Eight M5 bolts hold thin-walled rails in the castor mounts of a walking frame, and 800 of this part are needed a year. Each bolt crosses its rail and is threaded into the mount beyond. The part carries the bolt's clamping force past the rail's near wall to its far wall, so that the tube is held without play and is not squeezed.

Measured from the rail's axis:

- Rail: outside radius 14.29 mm, inside radius 12.79 mm.
- Near wall: an 8.1 mm hole. Far wall: a 5.3 mm hole.
- Underside of the bolt's head: 14.7 mm out; the head is 8.5 mm wide, in a 9 mm counterbore.
- Tightening torque: 4.5 N m.

At 4.5 N m an M5 bolt pulls with about 4.5 / (0.2 × 0.005) = 4.5 kN, and all of it goes through this piece. It must pass an 8.1 mm hole and clear the bolt, which leaves room for a tube of 7.938 mm with a 1.2 mm wall. That has 25 mm² of section, so the stress is about 177 MPa. Aluminium 6061-T6 yields at about 276 MPa.

A square-cut end would touch the round inside of the rail only at two points and dent it. The inner end is therefore milled to a saddle of 12.79 mm radius, which lies flat on the far wall.

The outer end is square and stands 0.4 mm proud of the rail, so the head presses on the sleeve and never on the tube. Overall it is 27.5 mm long, sawn from stock tube, and the saddle is its only milled feature.

The part in build123d (millimetres):

```python
"""Mount sleeve."""

from build123d import *

TUBE_D = 28.575
TUBE_WALL = 1.5
SLEEVE_TUBES = {5: (7.938, 1.2), 6: (9.525, 1.6)}
MOUNT_SEAT = 14.7


def tube_section(d, wall, plane=Plane.XY):
    return plane * Face(Wire.make_circle(d / 2), [Wire.make_circle(d / 2 - wall)])


m = 5
seat = MOUNT_SEAT
radius = TUBE_D / 2 - TUBE_WALL

with BuildPart() as sleeve:
    extrude(tube_section(*SLEEVE_TUBES[m], Plane.XY.offset(-radius)), radius + seat)
    with BuildSketch(Plane.YZ):
        Circle(radius)
        Rectangle(2 * radius, seat, align=(Align.CENTER, Align.MIN))
    extrude(amount=radius, both=True, mode=Mode.INTERSECT)

result = sleeve.part
```
